- Closes a servo motor's frame; carries rear bearing and encoder. 50,000 a year, IP55.
- Within 60 mm square; M5 flange screws at (±24.75, ±24.75) need keys from behind.
- Datum: joint face to the frame, on the axis; z rearward, y up.
- Frame bore 53.91; sealant on the joint face. Four M3 socket screws from behind at (26, 15.5), every 90°, heads below z 4.5.
- Bearing 22 × 7 at z −4 to 3, 155 N across. Its ring must slide; wave spring behind, 0.9 mm.
- Inside the frame's bore the stator's resin ends at z −2.3; a 29.5 mm recess in it, down to z −4.7, takes the bearing's boss.
- The shaft goes through to the encoder, whose 11 mm hub turns from z 5 rearward.
- Encoder base on z 4.5: bore 32, M2.5 screws at radius 20.4 and 60, 180, 300°, 2.5 dowel at 0°.
- Rear cover, also on z 4.5: mouth 54, O-ring 52 × 1, M3 screws at (−26, 15.5), every 90°.
- Lead cap on top at y 30: M2 screws at x ±8, z 2.3.
- Earth screw M2.5 on the inner side, radius 20.4 at 240°; 1.6 mm core from the top.

Bosses, rings and a thin web on both sides call for a casting, and the volume pays for a die. The fits are turned afterwards.

The web is 2.5 mm thick. Bosses on its inner side lengthen the encoder's M2.5 threads to 4.5 mm. The bearing sits in a boss with 2.5 mm of wall, in a 22.01 mm seat that lets the ring slide; the floor at z 3.9 leaves the spring its 0.9 mm.

Behind, a 31.94 mm boss centres the encoder. An outer ring holds the O-ring in a 52.4 mm groove: 0.8 mm remains to the cover's mouth, a squeeze of 20 %. Counterbores 3.2 mm deep sink the 3 mm screw heads.

The cast sides have draft, so a pad of stock on top is cut level at y 30 for the lead cap. A notch about 5 mm wide lets the earth core through the spigot.

CAD program (CadQuery, mm):

```python
"""Rear bracket."""

from math import cos, radians, sin, tan
import cadquery as cq

BODY = 60
FLUTE_AT, FLUTE_R, SHOULDER_R = 19.5, 5.5, 3
REAR_AT = 59.5
COVER_AT = 64
SHOULDER_HOLE = (26, 15.5)  # one screw in each shoulder
STOCK, DRAFT, CORE_DRAFT, CAST_R = 0.5, 1.5, 3, 0.8
LEAD_IN, SLIP = 0.4, 0.03
SPIGOT_PLAY = 0.02  # the mean of H7/h6; each spigot is finish-turned in one holding with its bearing seat
DOWEL_D = 2.5
DOWEL_TIGHT = 0.02
CLEAR = {2: 2.4, 2.5: 2.9, 3: 3.4}
PITCH = {2: 0.4, 2.5: 0.45, 3: 0.5, 5: 0.8}
SPIGOT_H, SPIGOT_BORE = 2, 49.2
REAR_BEARING = (8, 22, 7, 12.5)
REAR_BEARING_AT = 55.5
SEAT_FIT = 0.01
WAVE_GAP = 0.9
STATOR_D = 54
SHRINK = 0.09  # the aluminium frame keeps 0.04 of it at 100 C
REAR_T = COVER_AT - REAR_AT
WEB_AT, BOSS_D, HUB_BOSS_D, HUB_BOSS_H, REAR_HOLE = 2, 27, 32, 1.8, 14
TIE_CBORE, TIE_HEAD = 6, 3.2
RING_H = 3.1
GROOVE_AT = 0.7
GROOVE_W = 1.3
GROOVE_D = 52.4
BASE_SCREW_R, PAD_D, CAP_PAD_W, CAP_TAP = 20.4, 6, 23, 4.6
EARTH_ANGLE = 240
EARTH_BOSS_H = 1.6
EARTH_NOTCH_W = 5
ENCODER_TURN = 180  # the encoder sits half a turn round, and its screws and dowel with it
BASE_DOWEL_ANGLE = 180
POST_R = 19.8
CAP_AT = 45
CAP_SCREW = (8, 16.8)
POWER_H = 5.2
GASKET_GAP = 0.55
LEAD_H = GASKET_GAP + POWER_H
CORE_SPOT = 0.85


def polar(r, angle):
    return r * cos(radians(angle)), r * sin(radians(angle))


def quartered(x, y):
    return [(x, y), (-y, x), (-x, -y), (y, -x)]


def slope(length, angle):
    return length * tan(radians(angle))


TIE_HOLES = quartered(*SHOULDER_HOLE)
COVER_HOLES = quartered(-SHOULDER_HOLE[0], SHOULDER_HOLE[1])
BRACKET_HOLES = [polar(BASE_SCREW_R, ENCODER_TURN + 120 * k) for k in range(3)]
BRACKET_DOWEL = polar(BASE_SCREW_R, ENCODER_TURN + BASE_DOWEL_ANGLE)
REAR_SPIGOT_D = STATOR_D - SHRINK - SPIGOT_PLAY
CORE_SPOTS = [(u * CORE_SPOT, BODY / 2 + LEAD_H + v * CORE_SPOT) for u, v in ((1, 1), (1, -1), (-1, -1), (-1, 1))]  # U, V, W and earth, where they leave the jacket
EARTH_X = CORE_SPOTS[3][0]
EARTH_HOLE = polar(BASE_SCREW_R, EARTH_ANGLE)
CAP_SEAT = (0, BODY / 2, CAP_AT + CAP_SCREW[1] - REAR_AT)


def section(*points):
    """Half of a round piece's section, from (radius, z) corners; a third number rounds that corner."""
    half = cq.Sketch().polygon([p[:2] for p in (*points, points[0])])
    for p in points:
        if len(p) > 2:
            half = half.vertices(cq.selectors.NearestToPointSelector((p[0], p[1], 0))).fillet(p[2]).reset()
    return cq.Workplane("XZ").placeSketch(half)


def fluted(flute_at=FLUTE_AT):
    """The body's outline: a square with a flute in each corner, for the flange bolts and their key."""
    pitch = 2 * flute_at + BODY / 2
    return (
        cq.Sketch()
        .rect(BODY, BODY)
        .rarray(pitch, pitch, 2, 2)
        .rect(BODY / 2, BODY / 2, mode="s")
        .reset()
        .vertices(cq.selectors.BoxSelector((-flute_at - 1, -flute_at - 1, -1), (flute_at + 1, flute_at + 1, 1)))
        .fillet(FLUTE_R)
        .reset()
        .vertices(">X or <X or >Y or <Y")
        .fillet(SHOULDER_R)
        .reset()
    )


def rounded(width, height):
    return cq.Sketch().rect(width, height).vertices().fillet(CAST_R).reset()


def boss(d, height):
    """A cast boss that hangs from the web, drafted, with a fillet at the root."""
    return section(
        (0, WEB_AT + 0.2), (d / 2 + CAST_R, WEB_AT + 0.2), (d / 2 + CAST_R, WEB_AT), (d / 2, WEB_AT, 0.7 * CAST_R),
        (d / 2 - slope(height, CORE_DRAFT), WEB_AT - height), (0, WEB_AT - height),
    ).revolve()


def tap_drill_depth(d, depth):
    return depth + 2 * PITCH[d]


def tapped(d, depth):
    """A blind tapped hole along -Y: the thread, the tap drill under it and the drill's point."""
    core, deep = (d - PITCH[d]) / 2, tap_drill_depth(d, depth)
    return (
        cq.Workplane("XY")
        .polyline([(0, 0), (d / 2, 0), (d / 2, -depth), (core, -depth), (core, -deep), (0, -deep - slope(core, 31))])
        .close()
        .revolve(360, (0, 0), (0, 1))
    )


def rear_bracket_casting():
    face, nose, floor = REAR_T + STOCK, REAR_BEARING_AT - REAR_AT - STOCK, REAR_BEARING_AT + REAR_BEARING[2] + WAVE_GAP - REAR_AT - STOCK
    bore, rim, spigot, ring, hub = REAR_BEARING[1] / 2 - STOCK / 2, SPIGOT_BORE / 2, STATOR_D / 2 + STOCK, face + RING_H, face + HUB_BOSS_H
    casting = (
        cq.Workplane("XY", origin=(0, 0, face))
        .placeSketch(fluted())
        .extrude(-REAR_T - 2 * STOCK, taper=DRAFT + 0.5)
        .cut(cq.Workplane("XY").circle(spigot + 1).extrude(BODY, both=True))
    )
    casting = casting.union(
        section(
            (bore, nose), (BOSS_D / 2, nose), (BOSS_D / 2 + 0.4, WEB_AT, CAST_R), (rim - 0.3, WEB_AT, CAST_R), (rim + 0.3, -SPIGOT_H - STOCK),
            (spigot - 0.1, -SPIGOT_H - STOCK), (spigot + 0.1, -STOCK, CAST_R), (spigot + 1.5, -STOCK), (spigot + 1.5, face), (spigot + 0.1, face, CAST_R),
            (spigot - 0.1, ring), (rim - 0.4, ring), (rim - 0.7, face, CAST_R), (HUB_BOSS_D / 2 + 0.6, face, CAST_R), (HUB_BOSS_D / 2 + 0.4, hub),
            (REAR_HOLE / 2 - 0.7, hub), (REAR_HOLE / 2 - 0.3, floor), (bore - slope(floor - nose, CORE_DRAFT + 0.5), floor, CAST_R),
        ).revolve()
    )
    for places, height in ((BRACKET_HOLES, WEB_AT), ([EARTH_HOLE], EARTH_BOSS_H)):
        for x, y in places:
            casting = casting.union(boss(PAD_D, height).translate((x, y, 0)))
    notch = (  # the earth core's way through the spigot
        cq.Workplane("XY", origin=(EARTH_X, spigot + 1 - EARTH_NOTCH_W, -SPIGOT_H - STOCK))
        .placeSketch(rounded(EARTH_NOTCH_W, 2 * EARTH_NOTCH_W))
        .extrude(SPIGOT_H + STOCK, taper=2 * CORE_DRAFT)
    )
    pad = (  # stock for a level seat under the lead cap
        cq.Workplane("XY", origin=(0, BODY / 2 - STOCK, face))
        .placeSketch(rounded(CAP_PAD_W, 4 * STOCK))
        .extrude(-REAR_T - 2 * STOCK, taper=DRAFT + 0.5)
    )
    return casting.cut(notch).union(pad)


nose, floor = REAR_BEARING_AT - REAR_AT, REAR_BEARING_AT + REAR_BEARING[2] + WAVE_GAP - REAR_AT
spigot, ring, seat, hub = REAR_SPIGOT_D / 2, STATOR_D / 2 - SLIP, (REAR_BEARING[1] + SEAT_FIT) / 2, HUB_BOSS_D / 2 - SLIP
groove, ring_top, hub_top, inside = REAR_T + GROOVE_AT, REAR_T + RING_H, REAR_T + HUB_BOSS_H, SPIGOT_BORE / 2
turned = section(
    (BODY, 0), (spigot, 0), (spigot, LEAD_IN - SPIGOT_H), (spigot - LEAD_IN, -SPIGOT_H), (POST_R, -SPIGOT_H), (POST_R, nose), (seat + LEAD_IN, nose),
    (seat, nose + LEAD_IN), (seat, floor), (REAR_HOLE / 2, floor), (REAR_HOLE / 2, hub_top), (hub, hub_top),
    (hub, REAR_T), (inside, REAR_T), (inside, ring_top), (ring - 0.3, ring_top), (ring, ring_top - 0.3), (ring, groove + GROOVE_W),
    (GROOVE_D / 2, groove + GROOVE_W), (GROOVE_D / 2, groove), (ring, groove), (ring, REAR_T), (BODY, REAR_T),
).revolve()
bracket = (
    rear_bracket_casting()
    .intersect(turned)
    .copyWorkplane(cq.Workplane("XY", origin=(0, 0, REAR_T)))
    .pushPoints(TIE_HOLES)
    .cboreHole(CLEAR[3], TIE_CBORE, TIE_HEAD)
    .pushPoints(COVER_HOLES)
    .hole(3)
    .pushPoints([*BRACKET_HOLES, EARTH_HOLE])
    .hole(2.5)
    .pushPoints([BRACKET_DOWEL])
    .hole(DOWEL_D - DOWEL_TIGHT)
)
bracket = bracket.cut(cq.Workplane("XY").box(2 * BODY, BODY, BODY).translate((0, BODY, 0)))
for side in (1, -1):
    bracket = bracket.cut(tapped(2, CAP_TAP).translate((side * CAP_SCREW[0], CAP_SEAT[1], CAP_SEAT[2])))

result = bracket
```
